Two plates enclose three gears and carry four legs of a walking toy; this is the one facing the body, closed by hand, and the gears should stay visible. From the drive shaft (x fore and aft, y up, z from the frame's middle plane) it guides 17 mm gear rings at x ±17.5 and a 4.8 mm hub at the centre, with gears 6.2 mm wide between the plates. As the frame is closed, each ring's peg socket must be set toward +x, 4.5° up at x 17.5 and 4.5° down at x -17.5, and the middle gear's dot straight down, 6.5 mm from the shaft. The deck's 3.6 mm posts, shouldered at z 8.8, enter at (±7.7, 13.5) and a brace's 2.4 mm pins, shouldered at z 6, at (±8.2, -12.2); leg links turn on 3.6 mm pegs at (±32.5, -9), shouldered at z 8.3 and loaded with 15 N at z 10, and on this plate itself at (±15.5, 16), where a 3 mm thick eye with a 3.4 mm bore and a 5.6 × 2 mm slot along its link works 17 to 70° above level. The opposite plate has 6.18 mm bores, 2.8 mm deep, with three ribs that leave 6.02 mm, at posts and pegs; 200,000 a year.

So many exact positions in one plane suit an injection moulding, and translucent ABS shows the gears. The wall is 1.5 mm, with a ledge along the bottom edge for stiffness.

Windows of 17.3 mm carry the gear rings. Spacers reach the middle plane and keep the plates 6.6 mm apart. Their 6.1 mm spigots press into the opposite plate.

Each peg stands in a 6.4 mm tower. The 15 N act 5.2 mm above the plate, and 78 N mm on the bored tower's section of 23 mm³ gives 3.4 MPa. Posts, pegs and brace pins are gripped by three short ribs in each seat, which keeps the push within a hand's strength.

At the upper pivots stand studs with two upright lugs. The link's slot would meet them only with the link vertical, 20° beyond its swing. Two windows behind each stud let the mould form the lugs' undersides.

The model, in CadQuery:

```python
"""Inner plate."""

import math
import cadquery as cq

DRAFT = 0.5
BOSS_DRAFT = 1
WALL = 1.5
PLAY = 0.2  # in the legs' pivots, on the diameter and along them
SEAT_PLAY = 0.08  # of the wall, on the diameter
CRUSH = 0.08  # the pin is so much wider than the ribs' crests
RIB_W = 0.3
RIB_GRIP = 0.7  # length of crest on the pin
RIB_RAMP = 0.4
SEAT_STRAIGHT = 2.3  # length of pin that stands in the straight end of a seat; the rest has draft
LOWER_PIVOT = (32.5, -9)
UPPER_PIVOT = (15.5, 16)
EYE_T = 3
EYE_D = 8.2
STUD_D = 3.2
LUG_SPAN = 5.2
LUG_W = 1.6
LUG_T = 1.5
LUG_UNDER = EYE_T + 2 * PLAY
KEY_PLAY = 0.4
PEG_PIN_D = 3.6
PLATE_IN = 3.3
PLATE_OUT = PLATE_IN + WALL
PLATE_END = 37
PLATE_BOTTOM = -14.5
PLATE_SHOULDER = ((PLATE_END, -7), (31.5, 8.5), (15.5, 23))  # an arc up to the horn
PLATE_SADDLE = ((8, 19.3), (0, 18.3))
PLATE_RIM = 1.2
WINDOW_BEAD_D = 19.8
LINK_SEAT = 5.1  # face that rods and upper rockers lie on
LAYER = EYE_T + PLAY
TUBE_D = 6.4
TUBE_END = 8.8
SOCKET_D = 8
SPIGOT_D = 6.1
SPIGOT_L = 2.6
SPIGOT_LEAD = 0.3
BRACE_PIN = (8.2, -12.2)
BRACE_PIN_D = 2.4
BRACE_TUBE_D = 4.5
FRAME_MODULE = 1
GEAR_PLAY = 0.3  # of rings and hubs in the plates, on the diameter
PINION_TEETH = 15
CRANK_TEETH = 20
CRANK_Y = FRAME_MODULE * (PINION_TEETH + CRANK_TEETH) / 2
CRANK_RING_D = 17
PINION_HUB_D = 4.8
PINION_BOSS_D = 7.2
TIMING_ANGLE = 90 / CRANK_TEETH  # with the gears at the pointers, their peg sockets stand so far over and under the line of centres
POINTER = (1, 0.25)  # radius, depth
PINION_DOT_R = 6.5
DECK_Z = 13.5
POST_Y = 7.7
POST_D = 3.6


def pin(d, z0, z1, lead=0.0):
    """A straight pin or hole from z0 to z1, with a lead-in chamfer at z1."""
    body = cq.Workplane(origin=(0, 0, z0)).circle(d / 2).extrude(z1 - z0)
    if lead:
        body = body.faces(">Z" if z1 > z0 else "<Z").edges().chamfer(lead)
    return body


def cone(r0, r1, z0, z1):
    """A cone of radius r0 at z0 and r1 at z1."""
    return cq.Workplane(obj=cq.Solid.makeCone(r0, r1, abs(z1 - z0), cq.Vector(0, 0, z0), cq.Vector(0, 0, z1 - z0)))


def boss(d, z0, z1, draft=BOSS_DRAFT):
    """A boss of diameter d at z0 that narrows toward z1 by the draft."""
    return cone(d / 2, d / 2 - abs(z1 - z0) * math.tan(math.radians(draft)), z0, z1)


def seat(d, z0, z1, lead=0.25):
    """A straight hole from its mouth at z0 to z1, with a lead-in chamfer."""
    mouth = cone(d / 2 + lead, d / 2, z0, z0 + math.copysign(lead, z1 - z0))
    return pin(d, z0, z1).union(mouth)


def ribbed_seat(d, z0, z1, lead=0.2):
    """The seat of a pin of diameter d, from its mouth at z0 to z1. The ribs take the last of the pin's full diameter."""
    way = math.copysign(1, z1 - z0)
    reach = abs(z1 - z0)
    foot, drafted = z0 + way * (reach - RIB_GRIP - RIB_RAMP), reach - SEAT_STRAIGHT
    hole = seat(d + SEAT_PLAY, z0, z1, lead)
    if drafted > 2 * lead:
        hole = hole.union(boss(d + SEAT_PLAY + 2 * drafted * math.tan(math.radians(DRAFT)), z0, z0 + way * drafted, DRAFT))
    ribs = (
        cq.Workplane(origin=(0, 0, foot))
        .polarArray(d / 2, 90, 360, 3)
        .rect(RIB_W, RIB_W)
        .extrude(z1 - foot)
        .cut(cone((d + SEAT_PLAY) / 2, (d - CRUSH) / 2, foot, foot + way * RIB_RAMP))
        .cut(pin(d - CRUSH, foot + way * RIB_RAMP, z1))
    )
    return hole.cut(ribs)


def lug_windows(z0, z):
    """The two openings from z0 up, through which the mould forms the undersides of the lugs of a stud that stands at z."""
    openings = (
        cq.Sketch()
        .slot(LUG_SPAN - LUG_W, LUG_W + KEY_PLAY)
        .rect(STUD_D - 0.5, STUD_D, mode="s")
    )
    return cq.Workplane(origin=(0, 0, z0)).placeSketch(openings).extrude(z + LUG_UNDER - z0, taper=DRAFT)


def stud(z):
    """A bayonet stud on a face at z: an eye turns under its two lugs, which lie along x."""
    lugs = cq.Workplane(origin=(0, 0, z + LUG_UNDER)).slot2D(LUG_SPAN, LUG_W).extrude(LUG_T, taper=BOSS_DRAFT)
    return (
        boss(STUD_D + 0.06, z, z + LUG_UNDER + LUG_T + 0.3)
        .faces(">Z").edges().chamfer(0.25)
        .union(lugs)
    )


def both(point):
    """A point and its mirror image in x."""
    return (point[0], point[1]), (-point[0], point[1])


def placed(body, points):
    """Copies of a body at the points."""
    return cq.Workplane().pushPoints(points).eachpoint(lambda loc: body.val().moved(loc))


def half_outline():
    """The plate's outline on the +x side."""
    return (
        cq.Sketch()
        .segment(PLATE_SADDLE[1], (0, PLATE_BOTTOM))
        .segment((0, PLATE_BOTTOM), (PLATE_END, PLATE_BOTTOM))
        .segment((PLATE_END, PLATE_BOTTOM), PLATE_SHOULDER[0])
        .arc(*PLATE_SHOULDER)
        .arc(PLATE_SHOULDER[-1], *PLATE_SADDLE)
        .assemble()
        .vertices(">Y").fillet(4)
        .reset()
        .vertices("<Y and >X").fillet(5)
        .reset()
    )


posts, pivots = both((POST_Y, DECK_Z)), both(LOWER_PIVOT)
cranks, braces = both((CRANK_Y, 0)), both(BRACE_PIN)
rim_top, middle = PLATE_OUT + PLATE_RIM, PLATE_IN + WALL / 2

plate = (
    cq.Workplane(origin=(0, 0, PLATE_IN))
    .placeSketch(half_outline())
    .extrude(WALL)
    .mirror("YZ", union=True)
)

# stiffening ledge along the bottom edge
ledge = (
    cq.Sketch()
    .push([(0, PLATE_BOTTOM + PLATE_RIM / 2)])
    .rect(2 * LOWER_PIVOT[0] - 8, PLATE_RIM)
    .reset()
    .push(braces)
    .rect(BRACE_TUBE_D + 2, 8, mode="s")
    .reset()
)
plate = plate.union(cq.Workplane(origin=(0, 0, PLATE_OUT)).placeSketch(ledge).extrude(PLATE_RIM, taper=DRAFT))

plate = (
    plate
    .union(placed(pin(WINDOW_BEAD_D, PLATE_OUT, LINK_SEAT, lead=0.2), cranks))
    .union(placed(boss(TUBE_D, PLATE_OUT, TUBE_END), posts))
    .union(placed(boss(TUBE_D, PLATE_OUT, LINK_SEAT + LAYER), pivots))
    .union(placed(boss(BRACE_TUBE_D, PLATE_OUT, rim_top), braces))
    .union(placed(boss(BRACE_TUBE_D, PLATE_IN, 0), braces))
    .union(boss(PINION_BOSS_D, PLATE_OUT, rim_top))
)

# spacers: sockets on the outer plate, spigots on the inner
plate = (
    plate
    .union(placed(boss(SOCKET_D, PLATE_IN, 0), posts + pivots))
    .union(placed(pin(SPIGOT_D, 0, -SPIGOT_L, lead=SPIGOT_LEAD), posts + pivots))
)

# studs, with their lugs along y
upper_stud = stud(LINK_SEAT).rotate((0, 0, 0), (0, 0, 1), 90)
upper_windows = lug_windows(PLATE_IN, LINK_SEAT).rotate((0, 0, 0), (0, 0, 1), 90)
plate = (
    plate
    .union(placed(pin(EYE_D - 1, PLATE_OUT, LINK_SEAT), both(UPPER_PIVOT)))
    .union(placed(upper_stud, both(UPPER_PIVOT)))
    .cut(placed(upper_windows, both(UPPER_PIVOT)))
)

for places, d, mouth in ((posts, POST_D, TUBE_END), (pivots, PEG_PIN_D, LINK_SEAT + LAYER)):
    # a seat that grips, and a drafted bore behind it
    plate = plate.cut(placed(ribbed_seat(d, mouth, middle), places))
    plate = plate.cut(placed(boss(d + 0.35, -SPIGOT_L, middle), places))

# the inner plate grips the brace's pins
plate = plate.cut(placed(ribbed_seat(BRACE_PIN_D, rim_top, middle), braces))
plate = plate.cut(placed(boss(BRACE_PIN_D + 0.2, 0, middle), braces))

# the cranks' rings run in these windows
plate = plate.cut(placed(seat(CRANK_RING_D + GEAR_PLAY, PLATE_IN, LINK_SEAT), cranks))
plate = plate.cut(seat(PINION_HUB_D + GEAR_PLAY, PLATE_IN, rim_top))

# timing pointers
for centre, r, angle in (
    ((CRANK_Y, 0), WINDOW_BEAD_D / 2, TIMING_ANGLE),
    ((-CRANK_Y, 0), WINDOW_BEAD_D / 2, -TIMING_ANGLE),
    ((0, 0), PINION_DOT_R + 0.5, -90),
):
    pointer = (
        cq.Workplane(origin=(r + 1.3 * POINTER[0], 0, PLATE_OUT))
        .transformed(rotate=(0, 0, 180))
        .polygon(3, 2 * POINTER[0])
        .extrude(-POINTER[1])
        .rotate((0, 0, 0), (0, 0, 1), angle)
        .translate((centre[0], centre[1], 0))
    )
    plate = plate.cut(pointer)

result = plate
```
